- Frame of a vacuum gripper carrying a 200 mm wafer by its rim, just below; 15–80 °C; 60 yearly; under 250 g.
- Datum: wafer axis, z=0 underside; angles counterclockwise from above.
- Arm: face centred (−101.4,72.2,6), facing 132°; horizontal row of four M3, 8 mm pitch, between Ø3 dowels 40 apart.
- Radius 104: finger shanks Ø5 to z=3 at ±52°; Ø10 pads on z=1.5 at ±78°, ±130°; M2 screws.
- Lever: pivot (−104,−20), deck z=6.6; 20 mm arm, Ø6.6 end, swings 86–101°; 11 mm crank towards −x.
- Drive along x=−115, z=6.25: Ø9.4 bearings at y=3–5.5 and −13.5 to −7.5; Ø8 bellows and spring to y=36; Ø4 rod to −27; 14×9 air block at y=44, through x=−121.5, on two M2 at (−107.5,44±4), z=4.25.
- Flush 1.5 mm cover below.
- Knock: 50 N at free ends.
- Keep open: inside radius 97; 95 mm width at 10°.

The drive sets the height: a 9.5 mm trough for the bearings, 1.5 mm of cover and a 1 mm floor make 12 mm. A solid C that high would weigh about 440 g, so I mill 6061-T6 plate and pocket it from below to 1.5 mm walls. Ribs 5 mm wide carry most of the cover screws, and 4 mm diagonals resist twist. Apart from the recesses for drive and lever, the root stays solid for the arm, and so do both tips. Bosses of Ø12 back the fingers and pads.

The 50 N knock acts 239 mm from the arm face. Over the 6 mm between screw row and face edge, that pulls each M3 with about 500 N, so their threads run 8.5 mm deep.

Every pocket and seat opens downward, so one set-up cuts them all and keeps finger seats and pivot true to each other. Only the arm's holes need the body on edge. Pocket corners are R4.3 and trough corners R1.6 for the cutters.

The model, in CadQuery:

```python
"""Body."""

from math import asin, atan2, cos, degrees, dist, radians, sin, tan

import cadquery as cq

INNER_R, OUTER_R, HEIGHT = 98, 121.5, 12
SHARP_TIP_A, SHARP_TIP_CORNER = 45, (79.5, 86.5)
ROUND_TIP_A, ROUND_TIP_R = 336.5, 17
TIP_CORNER_A, ROOT_CORNER_A, FACET_A = 66, 156, 24
EDGE_BREAK = 0.3
WALL, RIM, FLOOR, POCKET_R = 1.5, 0.8, 1, 4.3
RIB_PITCH, RIB_W, BOSS_D = 26, 5, 12
RIB_ANGLES = [n * RIB_PITCH for n in (2, 3, 4, 5, -6, -5, -4, -3, -2, -1)]
BRACE_W, BRACE_ANGLES = 4, [n * RIB_PITCH for n in (3, 4, -6, -5, -4)]  # diagonals against twist
FLOOR_Z = HEIGHT - FLOOR
COVER_T = 1.5
CORNER_R = 2.5
OUTER_SCREW_R, ROOT_SCREW_AT = 115.5, (-104, 16)
SCREW_D = 2
SCREW_CORE_D = 1.6
THREAD_Z, CORE_Z = 8.5, 10  # ends of the body's threads and of their drilled holes
DOWEL_D = 3
PIN_TIGHT = 0.02
GRIP_R = 104
SHANK_D = 5
FINGER_SEAT_Z = 3
FINGER_ANGLES = [n * RIB_PITCH for n in (2, -2)]
PAD_ANGLES = [n * RIB_PITCH for n in (3, 5, -5, -3)]
LONG_ARM, SHORT_ARM = 20, 11
ARM_W = 5
NOSE_D = 6.6
ARM_GAP = 0.4
DECK_Z, BAY_Y = 6.6, -15
BAY_VENT_A, BAY_VENT_W, BAY_VENT_Z = 195, 14, 4  # in the outer wall, away from the wafer
SHUT_A, OPEN_A = -4, 11  # at 0 the finger bears on a wafer; it can follow by 1.4 and opens by 3.8
PIVOT_THREAD_Z, PIVOT_CORE_Z = 10.25, 10.9
FLANGE_Y, FLANGE_GAP, FLANGE_END_GAP = 44, 0.5, 0.8
FLANGE_L, FLANGE_H, FLANGE_BACK = 14, 9, 4.25
EAR_X, EAR_T, EAR_HOLES = 10.5, 2.5, [(7.5, -4), (7.5, 4)]
BELLOWS_L = 16
LIP_T = 0.25
RELIEF_W = 1
ROD_D = 4
ROD_L = 44.5
CAP_T = 2.25
SPRING_L = 12
SEAT_T = 2.5
GUIDE_Y, GUIDE_D, GUIDE_L, GUIDE_GAP = -7.5, 9.4, 6, 0.1
TROUGH_R, ROD_GAP = 1.6, 0.3
AXIS_X, AXIS_Z = -GRIP_R - SHORT_ARM, (COVER_T + FLOOR_Z) / 2
ROD_OPEN = SHORT_ARM * sin(radians(OPEN_A))
STUB_L = LIP_T + RELIEF_W
STUB_Z = FLANGE_H / 2
STUB_Y, FLANGE_Z = FLANGE_Y - FLANGE_L / 2 - STUB_L, AXIS_Z - STUB_Z
CAP_Y = STUB_Y - BELLOWS_L
SPRING_Y = CAP_Y - CAP_T
SEAT_Y = SPRING_Y - SPRING_L
TROUGHS = [(SEAT_Y - SEAT_T, FLANGE_Y, GUIDE_D + GUIDE_GAP),
           (GUIDE_Y - GUIDE_L, GUIDE_Y + GUIDE_GAP, GUIDE_D + GUIDE_GAP),
           (CAP_Y - ROD_L - ROD_OPEN - 1, SEAT_Y, ROD_D + 2 * ROD_GAP)]
MOUNT_PITCH, MOUNT_D, MOUNT_CORE_D = 8, 3, 2.5
DOWEL_PITCH = 40
DOWEL_DEPTH = 6
MOUNT_A, FACET_L = ROOT_CORNER_A - FACET_A, OUTER_R * tan(radians(FACET_A))


def polar(radius, angle, centre=(0, 0)):
    return centre[0] + radius * cos(radians(angle)), centre[1] + radius * sin(radians(angle))


MOUNT = cq.Workplane(cq.Plane(
    origin=(*polar(FACET_L / 2, MOUNT_A + 90, polar(OUTER_R, MOUNT_A)), HEIGHT / 2),
    xDir=(0, 0, -1),
    normal=(*polar(1, MOUNT_A), 0),
))
PIVOT_AT = (-GRIP_R, -LONG_ARM)
EARS_AT = [(AXIS_X + x, FLANGE_Y + y) for x, y in EAR_HOLES]
FINGERS_AT = [polar(GRIP_R, a) for a in FINGER_ANGLES]
PADS_AT = [polar(GRIP_R, a) for a in PAD_ANGLES]
SCREWS_AT = [*(polar(OUTER_SCREW_R, a) for a in RIB_ANGLES[:-1]), ROOT_SCREW_AT,
             *(polar(GRIP_R, a) for a in RIB_ANGLES if a not in (*FINGER_ANGLES, *PAD_ANGLES))]
SHARP_CORNERS = [polar(INNER_R, ROUND_TIP_A), polar(INNER_R, SHARP_TIP_A), SHARP_TIP_CORNER,
                 *(polar(OUTER_R / cos(radians(FACET_A)), a) for a in (TIP_CORNER_A, ROOT_CORNER_A))]


def bores(points, diameter, depth):
    """Holes that enter at z = 0 and run upward."""
    return cq.Workplane().pushPoints(points).circle(diameter / 2).extrude(depth)


def slot(start, end, width, depth):
    """A slot whose round ends are centred on start and end."""
    (x0, y0), (x1, y1) = start, end
    return (
        cq.Workplane(origin=((x0 + x1) / 2, (y0 + y1) / 2, 0))
        .slot2D(dist(start, end) + width, width, degrees(atan2(y1 - y0, x1 - x0)))
        .extrude(depth)
    )


def inset_corner(before, corner, after, inset):
    """Where a corner of a counterclockwise outline goes when both its sides move inward."""
    corner = cq.Vector(corner)
    back, ahead = (cq.Vector(before) - corner).normalized(), (cq.Vector(after) - corner).normalized()
    return (corner + (back + ahead) * (inset / ahead.cross(back).z)).toTuple()[:2]


def outline(height, inset=0):
    """The C: two corners on tangent facets, one sharp tip and one round tip."""
    bore_end, bore_start, sharp_tip, tip_corner, _ = SHARP_CORNERS
    outer_r, tip_r = OUTER_R - inset, ROUND_TIP_R - inset
    back_start_a, back_end_a = TIP_CORNER_A + FACET_A, ROOT_CORNER_A - FACET_A
    centre_r = OUTER_R - ROUND_TIP_R
    front_start_a, front_end_a = ROOT_CORNER_A + FACET_A, ROUND_TIP_A - degrees(asin(ROUND_TIP_R / centre_r))
    tip_centre, tip_end_a = polar(centre_r, front_end_a), ROUND_TIP_A + 90

    # the sides of the mouth run on into the bore
    mouth_end = polar(INNER_R / 2, ROUND_TIP_A)
    mouth_start = (2 * bore_start[0] - sharp_tip[0], 2 * bore_start[1] - sharp_tip[1])
    path = [bore_end, mouth_end, mouth_start, sharp_tip, tip_corner, polar(OUTER_R, back_start_a)]
    mouth_end, mouth_start, sharp_tip, tip_corner = (inset_corner(*path[i:i + 3], inset) for i in range(4))
    return (
        cq.Workplane()
        .moveTo(*mouth_start)
        .lineTo(*sharp_tip)
        .lineTo(*tip_corner)
        .lineTo(*polar(outer_r, back_start_a))
        .threePointArc(polar(outer_r, (back_start_a + back_end_a) / 2), polar(outer_r, back_end_a))
        .lineTo(*polar(outer_r / cos(radians(FACET_A)), ROOT_CORNER_A))
        .lineTo(*polar(outer_r, front_start_a))
        .threePointArc(polar(outer_r, (front_start_a + front_end_a) / 2), polar(outer_r, front_end_a))
        .threePointArc(polar(tip_r, (front_end_a + tip_end_a) / 2, tip_centre), polar(tip_r, tip_end_a, tip_centre))
        .lineTo(*mouth_end)
        .close()
        .extrude(height)
        .cut(cq.Workplane().circle(INNER_R + inset).extrude(height))
    )


def rebate():
    """The recess in which the cover lies flush."""
    return (
        outline(COVER_T, RIM)
        .edges("|Z")
        .filter(lambda e: min(dist(e.Center().toTuple()[:2], c) for c in SHARP_CORNERS) < 2 * RIM)
        .fillet(CORNER_R)
    )


def pockets():
    """The plans of the lightening pockets between the ribs, and last of all the bay of the clamp."""
    # first the room for the centre of a cutter of POCKET_R, which doesn't fit into the tips
    web = outline(-HEIGHT, WALL + POCKET_R)
    for a in RIB_ANGLES:
        rib = cq.Workplane().center(OUTER_R, 0).rect(OUTER_R, RIB_W + 2 * POCKET_R).extrude(-HEIGHT)
        web = web.cut(rib.rotate((0, 0, 0), (0, 0, 1), a))
    for a in BRACE_ANGLES:
        start, end = polar(INNER_R + WALL, a), polar(OUTER_R - WALL, a + RIB_PITCH)
        web = web.cut(slot(start, end, BRACE_W + 2 * POCKET_R, -HEIGHT))
    root_y = BAY_Y - POCKET_R
    root = [(0, root_y), (0, 0), polar(2 * OUTER_R, max(RIB_ANGLES)), (-2 * OUTER_R, root_y)]
    web = web.cut(cq.Workplane().polyline(root).close().extrude(-HEIGHT))  # the root stays solid
    web = web.cut(bores(FINGERS_AT + PADS_AT, BOSS_D + 2 * POCKET_R, -HEIGHT))
    plans = [plan for wire in web.faces(">Z").wires().vals() for plan in wire.offset2D(POCKET_R)]
    return sorted(plans, key=lambda w: dist(w.Center().toTuple()[:2], PIVOT_AT), reverse=True)


def recess(x0, x1, y0, y1, depth):
    return (
        cq.Workplane()
        .center((x0 + x1) / 2, (y0 + y1) / 2)
        .rect(x1 - x0, y1 - y0)
        .extrude(depth)
        .edges("|Z")
        .fillet(TROUGH_R)
    )


def recesses():
    """The actuator's troughs, the flange's window and the seat of its ear, and the bay's vent."""
    ends = [FLANGE_Y + side * (FLANGE_L / 2 + FLANGE_END_GAP) for side in (-1, 1)]
    past = OUTER_R + CORNER_R
    return [*(recess(AXIS_X - w / 2, AXIS_X + w / 2, y0, y1, AXIS_Z + w / 2) for y0, y1, w in TROUGHS),
            recess(-past, AXIS_X + FLANGE_BACK + FLANGE_GAP, *ends, FLOOR_Z),
            recess(AXIS_X, AXIS_X + EAR_X + FLANGE_GAP, *ends, FLANGE_Z + EAR_T),
            recess(OUTER_R - POCKET_R, past, -BAY_VENT_W / 2, BAY_VENT_W / 2, BAY_VENT_Z)
            .rotate((0, 0, 0), (0, 0, 1), BAY_VENT_A)]


def arm_slots():
    """The room that the lever's long arm and nose sweep; nothing rubs in it."""
    shut, opened = (polar(LONG_ARM, 90 + a, PIVOT_AT) for a in (SHUT_A, OPEN_A))
    return [slot(start, end, width + 2 * ARM_GAP, DECK_Z)
            for start, end, width in ((PIVOT_AT, shut, ARM_W), (PIVOT_AT, opened, ARM_W), (shut, opened, NOSE_D))]


*lightening, bay = pockets()
threads_at = SCREWS_AT + PADS_AT + FINGERS_AT + EARS_AT
cuts = [
    rebate(),
    cq.Workplane().newObject(lightening).toPending().extrude(FLOOR_Z),
    cq.Workplane().newObject([bay]).toPending().extrude(DECK_Z),
    *arm_slots(),
    *recesses(),
    bores(threads_at, SCREW_D, THREAD_Z),
    bores(threads_at, SCREW_CORE_D, CORE_Z),
    bores(FINGERS_AT, SHANK_D, FINGER_SEAT_Z),
    bores([PIVOT_AT], SCREW_D, PIVOT_THREAD_Z),
    bores([PIVOT_AT], SCREW_CORE_D, PIVOT_CORE_Z),
]

body = outline(HEIGHT).faces(">Z").edges().chamfer(EDGE_BREAK)
for tool in cuts:
    body = body.cut(tool)
body = body.copyWorkplane(MOUNT).rarray(1, DOWEL_PITCH, 1, 2).hole(DOWEL_D - PIN_TIGHT, DOWEL_DEPTH)
body = body.copyWorkplane(MOUNT).rarray(1, MOUNT_PITCH, 1, 4).cboreHole(MOUNT_CORE_D, MOUNT_D, THREAD_Z, CORE_Z)

result = body
```
